Please design the foot that carries a robot arm on its stand. The arm sticks out level. Datum: centre of the foot face, z toward the arm.

- **Stand pad:** 178 mm across, with a spigot 119.9 mm in diameter and 5 mm high, four M8 threads on a 160 mm circle at 45°, and an 8 mm dowel at y = 70.
- **First joint:** a drive 118 mm in diameter enters from the far end. Its seam is at z = 155, and it stops 49 mm behind that. It has twelve M4 radial threads 40 mm behind the seam. Its electronics, 78 mm across, reach 92 mm behind the seam.
- **Power socket:** M20 × 1.5 stud, 12 mm long, on the −x side at z = 48.

Static bending at the foot is 185 N m and drive torque 160 N m; allow half as much again in an emergency stop. Indoors, with card dust. We need 100 a year.

The part is a hollow bell with a closed wall, and 100 a year do not repay a die. I sand cast it in A356 round one core, then turn both ends.

The tube is 126 mm outside, leaving 4 mm round the 118 mm bore. A ledge 3 mm wide and 5 mm thick stops the drive at depth. Twelve countersunk M4 hold it: in a stop the torque loads each with 240 / (12 × 0.059) = 340 N, and the bending, if the bore takes none of it, loads the worst with 2 × 278 / (12 × 0.059) = 785 N. Together that is 855 N, or 53 MPa on the 4 mm wall, which A356 bears.

Below, the wall flares to a 178 mm foot to match the pad, with a 10 mm sole bored 120 mm for the spigot. The M8 heads sit in 17 mm pockets sunk into the flare, on 12 mm of metal, so a key reaches them from the arm's side. Pillars cast round the pockets keep them closed to the inside. Toward the rim, closed pockets would leave a skin of only 89 − 80 − 8.5 = 0.5 mm, about 5 mm high, which a sand casting can't hold. So each pocket is open through the rim, 17 mm wide and down to its seat at z = 12. Bending pulls the upper two screws with under 1 kN each.

The socket gets a flat-faced boss, because the flared wall alone is too thin for its 12 mm thread.

The part in CadQuery (millimetres):

```python
"""Base."""

import math
import cadquery as cq

BASE_LENGTH = 155
SEAM = 2.5  # each link ends this far from the middle of the seam
MOTOR_DEPTH = 49
RADIAL_Z = 40
SEAT_WALL = 4  # link wall round the cartridge
WALL = 3.5  # cast wall
LEDGE = 5  # thickness of the inner flange that the cartridge stops on
STOP_WIDE = 3
RADIAL_SCREWS = {63: 12, 52: 8}  # in each ring, by the link's radius
MASTER_D, MASTER_DEEP, MASTER_Z = 2, 2, 14  # a two-pin gauge drops into these across a seam at the joint's zero
LEAD_IN, MOUTH = 0.5, 1  # chamfers; the larger takes in an O-ring
CLEAR = {2: 2.4, 2.5: 2.9, 3: 3.4, 4: 4.5, 5: 5.5, 6: 6.6, 8: 9}
SINK = {3: 6.72, 4: 8.96}  # ISO 10642 heads
BIG_DROP_R = 63  # the tube's outer radius
FOOT_R, FOOT_HIGH, FLARE_TOP = 89, 16, 105
BASE_PCD, BASE_BOLT_SEAT, BASE_POCKET = 160, 12, 17
BASE_PILOT, BASE_SOLE, DOWEL = 120, 10, 8
BASE_SOCKET_Z, BASE_SOCKET_X, BASE_BOSS_R, BASE_SOCKET_THREAD = 48, 84, 18, 20
PIN_PLAY = 0.1


def turned(corners):
    """The solid of a half section (radius, z)."""
    return cq.Workplane("XZ").polyline(corners).close().revolve(360, (0, 0, 0), (0, 1, 0))


def drill(diameter, depth, sink=0):
    """The tool for a hole down -z from the origin."""
    r = diameter / 2
    mouth = [(r, r - sink / 2), (sink / 2, 0), (sink / 2, 1), (0, 1)] if sink else [(r, 1), (0, 1)]
    return turned([(0, -depth), (r, -depth), *mouth])


def around(tool, radius, z, count, start):
    """Copies of a drill, each pointing at the z axis."""
    radial = tool.rotate((0, 0, 0), (0, 1, 0), 90).val()
    return (
        cq.Workplane("XY", origin=(0, 0, z))
        .polarArray(radius, start, 360, count)
        .eachpoint(lambda place: radial.moved(place), useLocalCoordinates=True)
    )


def flared(bottom, foot_r, foot_high, r, flare_top, top):
    """A round body whose wall leaves the vertical at flare_top and sweeps out to the foot."""
    out, down = foot_r - r, flare_top - foot_high
    bend = (out**2 + down**2) / (2 * out)
    half = math.atan2(down, bend - out) / 2
    middle = (r + bend * (1 - math.cos(half)), flare_top - bend * math.sin(half))
    profile = cq.Workplane("XZ").moveTo(foot_r, foot_high).lineTo(foot_r, bottom).lineTo(0, bottom).lineTo(0, top).lineTo(r, top)
    if top > flare_top:
        profile = profile.lineTo(r, flare_top)
    return profile.threePointArc(middle, (foot_r, foot_high)).close().revolve(360, (0, 0, 0), (0, 1, 0))


skin = flared(0, FOOT_R, FOOT_HIGH, BIG_DROP_R, FLARE_TOP, BASE_LENGTH - SEAM)

room_top = BASE_LENGTH - MOTOR_DEPTH - LEDGE
bolt_bosses = (
    cq.Workplane("XY")
    .polarArray(BASE_PCD / 2, 45, 360, 4)
    .circle(BASE_POCKET / 2 + SEAT_WALL)
    .extrude(room_top)
)
room = flared(BASE_SOLE, FOOT_R - 6, FOOT_HIGH + 3, BIG_DROP_R - WALL, room_top, room_top).cut(bolt_bosses)

socket = cq.Workplane("YZ", origin=(-BASE_SOCKET_X, 0, BASE_SOCKET_Z))
base = skin.union(socket.circle(BASE_BOSS_R).extrude(30)).cut(room)

# The machined seat for the cartridge
seat = BIG_DROP_R - SEAT_WALL
stop = BASE_LENGTH - MOTOR_DEPTH
base = base.cut(
    turned(
        [
            (0, BASE_LENGTH),
            (seat + MOUTH, BASE_LENGTH),
            (seat + MOUTH, BASE_LENGTH - SEAM),
            (seat, BASE_LENGTH - SEAM - MOUTH),
            (seat, stop),
            (seat - STOP_WIDE, stop),
            (seat - STOP_WIDE, stop - LEDGE - 2),
            (0, stop - LEDGE - 2),
        ]
    )
)

# The radial screws and the gauge's holes
screws = RADIAL_SCREWS[BIG_DROP_R]
base = base.cut(around(drill(CLEAR[4], SEAT_WALL + 1, SINK[4]), BIG_DROP_R, BASE_LENGTH - RADIAL_Z, screws, 180 / screws))
base = base.cut(around(drill(MASTER_D, MASTER_DEEP), BIG_DROP_R, BASE_LENGTH - MASTER_Z, 2, 0))

base = base.cut(drill(BASE_PILOT, BASE_SOLE + 1, BASE_PILOT + 2 * LEAD_IN).rotate((0, 0, 0), (1, 0, 0), 180))

# the screws' pockets, open through the rim
base = base.cut(
    cq.Workplane("XY", origin=(0, 0, BASE_BOLT_SEAT))
    .polarArray((BASE_PCD + BASE_POCKET) / 2, 45, 360, 4)
    .slot2D(2 * BASE_POCKET, BASE_POCKET)
    .extrude(FLARE_TOP - BASE_BOLT_SEAT)
)
base = base.cut(
    cq.Workplane("XY")
    .polarArray(BASE_PCD / 2, 45, 360, 4)
    .circle(CLEAR[8] / 2)
    .extrude(BASE_BOLT_SEAT + 1)
)
base = base.cut(cq.Workplane("XY").center(0, 70).circle((DOWEL + PIN_PLAY) / 2).extrude(BASE_SOLE + 1))
base = base.cut(socket.circle(BASE_SOCKET_THREAD / 2).extrude(30))

result = base
```
